In a vacuum filtration set, this hollow cap joins the filter head to the receiver and leads the air to a pump. Heights are from its open lower end: it seats on an NS 45/40 ground cone (45 mm across at 0, taper 1:10, 40 mm long), a 16 mm glass drip tube hangs on its axis down to 3 mm, and that tube's borosilicate stem flares to a rim that must meet the cap gas-tight, edge to edge, from 28 mm across at 80 mm to 32 mm across at 84 mm. A hose of 8 mm bore is pushed on by hand with about 30 N, pulled off with 40 N and may hang with 5 N; the cap bears 1 bar from outside, solvent vapour and 121 °C steam, must keep the hose clear of drips, and is made 6,000 times a year.

The stem is borosilicate, so the cap is too. The two can then be fused and annealed as one without a mismatch in expansion.

It is made from tube on a glass lathe, 54 mm outside with a 4 mm wall, and domed in at the top to the given rim. The opening there is 28 mm wide, which leaves 6 mm round the drip tube. The socket is ground after annealing. It runs 42 mm deep, 2 mm past the cone's end, so the taper seats before anything bottoms. Its mouth has a lead-in and a bead 60 mm across.

The hose barb stands out sideways at 75 mm, 72 mm above the end of the drip tube. Its stem is 8 mm with a 4.5 mm bore, and its olive of about 10.2 mm stretches the hose by a quarter. The root flares to 12 mm where it joins the wall. With 5 N at the tip, 21 mm out, the stem bends at 5 × 21 / 45 = 2.3 MPa.

The part in build123d (millimetres):

```python
"""Head cap."""

from build123d import *

JOINT_R, JOINT_L = 22.5, 40
SOCKET_L = JOINT_L + 2
SOCKET_END_R = JOINT_R - SOCKET_L / 20
CAP_R, LIP_R = 27, 30
CAP_WALL = 4
SEAL_Z = 90
SEAM_IN, SEAM_OUT = (14, 80), (16, 84)  # the stem's flare is fused edge to edge into the cap's dome
BARB_Z, BARB_ROOT, BARB_TIP = 75, 15, 51
BARB_R, OLIVE_R, BARB_BORE_R = 4, 5.2, 2.25  # for hose of 8 mm bore


def outline(points):
    """A flat face through (x, y) corners; (x, y, r) rounds that corner."""
    with BuildSketch() as face:
        with BuildLine():
            Polyline([p[:2] for p in points], close=True)
        make_face()
        for x, y, r in (p for p in points if len(p) == 3):
            fillet(face.vertices().sort_by_distance((x, y, 0))[0], r)
    return face.sketch


def turned(profile):
    """The solid that an (r, z) profile sweeps about Z, closed to the axis at both ends."""
    start = [(0, profile[0][1])] if profile[0][0] else []
    end = [(0, profile[-1][1])] if profile[-1][0] else []
    with BuildPart() as solid:
        with BuildSketch(Plane.XZ):
            add(outline(start + profile + end))
        revolve(axis=Axis.Z)
    return solid.part


def cap_profiles(stock=0):
    """Outside and room of the head's cap, with a lead-in at its mouth; stock is left in the socket for grinding."""
    inside = CAP_R - CAP_WALL
    outside = [(JOINT_R - stock, 0), (LIP_R, 0, 2.5), (LIP_R, 6, 2.5), (CAP_R + 1, 8, 3), (CAP_R, SOCKET_L + 4, 50),
               (CAP_R, SEAL_Z - 11, 16), SEAM_OUT]
    room = [(JOINT_R + 2, -1), (JOINT_R - 0.05 - stock, 1, 1), (SOCKET_END_R - stock, SOCKET_L), (inside, SOCKET_L + 7, 10),
            (inside, SEAL_Z - 14, 12), SEAM_IN, SEAM_OUT, (SEAM_OUT[0], SEAL_Z)]
    return outside, room


def barb_profile():
    """The hose barb, from the cap's axis outward: flared root, stem and olive."""
    return [(BARB_R + 2, BARB_ROOT), (BARB_R + 2, CAP_R - 2, 3), (BARB_R, CAP_R + 3, 6), (BARB_R, BARB_TIP - 13, 3),
            (OLIVE_R, BARB_TIP - 9, 5), (BARB_R - 0.2, BARB_TIP, 0.8), (BARB_BORE_R, BARB_TIP)]


outside, room = cap_profiles()
barb = Plane((0, 0, BARB_Z), z_dir=(1, 0, 0))
with BuildPart() as cap:
    add(turned(outside))
    add(barb * turned(barb_profile()))
    add(turned(room), mode=Mode.SUBTRACT)
    with BuildSketch(barb.offset(BARB_ROOT)):
        Circle(BARB_BORE_R)
    extrude(amount=BARB_TIP, mode=Mode.SUBTRACT)

result = cap.part
```
